Design the output member of a planetary gear motor: it collects torque from three planet pins and hands it to the customer's hub. Positions run from the mounting face, positive into the gearbox. The hub needs 16 mm h7 ending at -47, 14 mm across a flat over the last 30 mm, and an M6 end thread.

Two bearings, 17 x 40 x 12, start at -6 and 7.8 with a spacer between their inner rings; a 17 mm shaft circlip holds them at the front. The bearing hub ends at 20. The planets start at 28.5 on 6 mm dowel pins, 18 mm off axis. A bush 8 mm outside and 6 mm long, flush at 28.5, supports the next gear's pilot. A fixed plate with a 46.8 mm hole surrounds the rear end.

Loads are 3.6 Nm peak and 350 N sideways at -12. We make 5,000 a year.

Shaft and pin carrier are one piece, turned from 42CrMo4 bar bought at 30 HRC. Much of the bar becomes chips, but no joint has to carry the torque or keep the pins true to the journals.

Stress is low: 350 N x 12 mm on 17 mm gives 9 MPa. The journal is ground 0.006 mm over 17 for a press fit, with a relief beside the 23 mm shoulder so that the inner ring seats fully. The hub end is ground to 16 mm, so the bearings slide over it.

The carrier flange is 46 mm across, 0.4 mm clear of the plate, and 7 mm thick from 21.5 to 28.5. Its pin holes are 5.98 mm, for a press fit on the dowels. Each pin carries 3.6 / (3 x 0.018) = 67 N. The central bore for the bush is 8 mm deep.

The part in build123d (millimetres):

```python
"""Output shaft. Shaft and last carrier in one. z = 0 lies in the mounting face."""

import math
from build123d import *

LEAD_IN, EDGE = 0.5, 0.3
JOURNAL_OVER = 0.006
BOSS_HEIGHT = 6
OUTPUT_BEARING = (17, 40, 12)
SPACER_LENGTH = 1.8
OUTER_BEARING_X = -BOSS_HEIGHT
BORE_CLIP_X = OUTER_BEARING_X + OUTPUT_BEARING[2]
INNER_BEARING_X = BORE_CLIP_X + SPACER_LENGTH
MODULE = 0.8
SUN_TEETH = 25
PLANET_TEETH = 20
PLANETS = 3
ORBIT = MODULE * (SUN_TEETH + PLANET_TEETH) / 2
PIN_D = 6
PIN_GRIP = 0.02
PIN_HOLE = PIN_D - PIN_GRIP
BUSH_HOLE = 7.98
CARRIER_D = 46
SHAFT_END_X, SHAFT_D, JOURNAL_X = -47, 16, -10  # 16 h7 for a coupling or pulley
JOURNAL_D = OUTPUT_BEARING[0] + JOURNAL_OVER
FLAT_ACROSS = 14
FLAT_LENGTH = 30
END_THREAD = 6  # M6, to draw a hub on
END_THREAD_DEPTH, END_HOLE_DEPTH = 12, 16
SHAFT_GROOVE_D = 16.2
SHAFT_GROOVE_WIDTH = 1.1
SHOULDER_X, SHOULDER_D = INNER_BEARING_X + OUTPUT_BEARING[2], 23
FLANGE_X, FLANGE_THICK, PILOT_HOLE_DEPTH = 21.5, 7, 8
RELIEF_GROOVE = (1.5, 0.25)  # width and depth beside ground shoulders


def polar(r, angle):
    return r * math.cos(math.radians(angle)), r * math.sin(math.radians(angle))


PLANET_ANGLES = [360 * k / PLANETS for k in range(PLANETS)]
PINS = [polar(ORBIT, a) for a in PLANET_ANGLES]


def chamfered(points):
    """(r, z) corners; a third number chamfers that corner."""
    out = []
    for k, (r, z, *size) in enumerate(points):
        if not size:
            out.append((r, z))
            continue
        for other in (points[k - 1], points[(k + 1) % len(points)]):
            share = size[0] / math.dist((r, z), other[:2])
            out.append((r + (other[0] - r) * share, z + (other[1] - z) * share))
    return out


def half_section(points):
    """The half section of a turned piece."""
    with BuildSketch(Plane.XZ) as section:
        with BuildLine():
            Polyline(*chamfered(points), close=True)
        make_face()
    return section.sketch


def drill_point(d, angle=140):
    return d / 2 / math.tan(math.radians(angle / 2))


def tapped_hole(d, pitch, thread, depth):
    """The half section of a blind tapped hole that runs from z = 0 toward +z."""
    core = d - pitch
    return half_section([(0, 0), (d / 2 + 0.05 * d, 0), (d / 2, 0.05 * d), (d / 2, thread), (core / 2, thread), (core / 2, depth), (0, depth + drill_point(core))])


def tap_tool(d, pitch, thread, depth):
    with BuildPart() as hole:
        revolve(tapped_hole(d, pitch, thread, depth), Axis.Z)
    return hole.part


groove, relief, back = OUTER_BEARING_X - SHAFT_GROOVE_WIDTH, SHOULDER_X - RELIEF_GROOVE[0], FLANGE_X + FLANGE_THICK
journal, neck = JOURNAL_D / 2, OUTPUT_BEARING[0] / 2 - RELIEF_GROOVE[1]
with BuildPart() as shaft:
    revolve(half_section([(0, SHAFT_END_X), (SHAFT_D / 2, SHAFT_END_X, LEAD_IN), (SHAFT_D / 2, JOURNAL_X - LEAD_IN), (journal, JOURNAL_X),
                          (journal, groove), (SHAFT_GROOVE_D / 2, groove), (SHAFT_GROOVE_D / 2, OUTER_BEARING_X), (journal, OUTER_BEARING_X),
                          (journal, relief), (neck, relief), (neck, SHOULDER_X), (SHOULDER_D / 2, SHOULDER_X), (SHOULDER_D / 2, FLANGE_X),
                          (CARRIER_D / 2, FLANGE_X, LEAD_IN), (CARRIER_D / 2, back, LEAD_IN), (BUSH_HOLE / 2, back, EDGE), (BUSH_HOLE / 2, back - PILOT_HOLE_DEPTH),
                          (0, back - PILOT_HOLE_DEPTH - drill_point(BUSH_HOLE))]), Axis.Z)
    with Locations((FLAT_ACROSS - SHAFT_D / 2, 0, SHAFT_END_X)):
        Box(SHAFT_D, SHAFT_D, FLAT_LENGTH, align=(Align.MIN, Align.CENTER, Align.MIN), mode=Mode.SUBTRACT)
    with Locations((0, 0, SHAFT_END_X)):
        add(tap_tool(END_THREAD, 1, END_THREAD_DEPTH, END_HOLE_DEPTH), mode=Mode.SUBTRACT)
    with Locations(*[(*p, back) for p in PINS]):
        CounterSinkHole(PIN_HOLE / 2, PIN_HOLE / 2 + EDGE, FLANGE_THICK, 90)

result = shaft.part
```
